One axle carries the drive from the gearbox of a pool cleaner to a pinion behind its rear wheel. Both ends sit in moulded hexagonal sockets. Measured from the robot's centre plane, the gear's socket runs from its floor at 30 mm to its mouth at 44 mm, is 6.1 mm across flats at the floor and lets the axle slide in by hand. The pinion's socket runs from its mouth at 134.5 mm to its floor at 151.5 mm and grips over the last 7 mm at 5.92 mm across flats. Gear and pinion run in their own bearings. The axle turns at 126 rpm, and a stalled turbine puts 0.9 N m on it. It stands in chlorinated or salt pool water all season. The yearly need is 20,000.

The sockets ask for a 6 mm hexagon, and drawn bar comes in that size, so the flats need no machining. The axle is sawn to 121.5 mm, the distance between the two floors, and can't wander once it is in.

At 0.9 N m the hexagon sees 900/40.6 = 22 MPa in shear. Over the free 90 mm it twists by about 0.4 degrees, which the drive doesn't notice. Strength would allow a lesser steel, but salt and chlorine don't, so it is 316.

Both ends are faced and get a 45 degree cone that leaves a 5 mm flat. The cone takes off the sharp corners, which would otherwise shave the plastic as the axle is pressed into the pinion, and it helps the other end to find its socket. There is no groove, pin or thread, since the hexagon carries the torque.

The part in FreeCAD (millimetres):

```python
"""Fixed axle. It lies along z; z = 0 is its end in the gear, 30 mm from the robot's centre plane."""

import math
import FreeCAD as App
import Part
from FreeCAD import Vector


def polar(radius, angle):
    return Vector(radius * math.cos(math.radians(angle)), radius * math.sin(math.radians(angle)), 0)


HEX = 6
AXLE_CHAMFER = 0.5
SLOW_X = 32.5
AXLE_HUB = 4.5
SOCKET_END = 151.5


def outline(*points):
    return Part.Face(Part.makePolygon([*points, points[0]]))


def hexagon(flats):
    return outline(*(polar(flats / math.sqrt(3), 60 * k) for k in range(6)))


AXLE_END = SLOW_X - AXLE_HUB + 2
FIXED_L = SOCKET_END - AXLE_END
length = FIXED_L

flat = HEX / 2 - AXLE_CHAMFER
shaft = hexagon(HEX).extrude(Vector(0, 0, length))
shaft = shaft.common(Part.makeCone(flat, flat + length, length))
shaft = shaft.common(Part.makeCone(flat + length, flat, length))

result = shaft
Part.show(result)
```
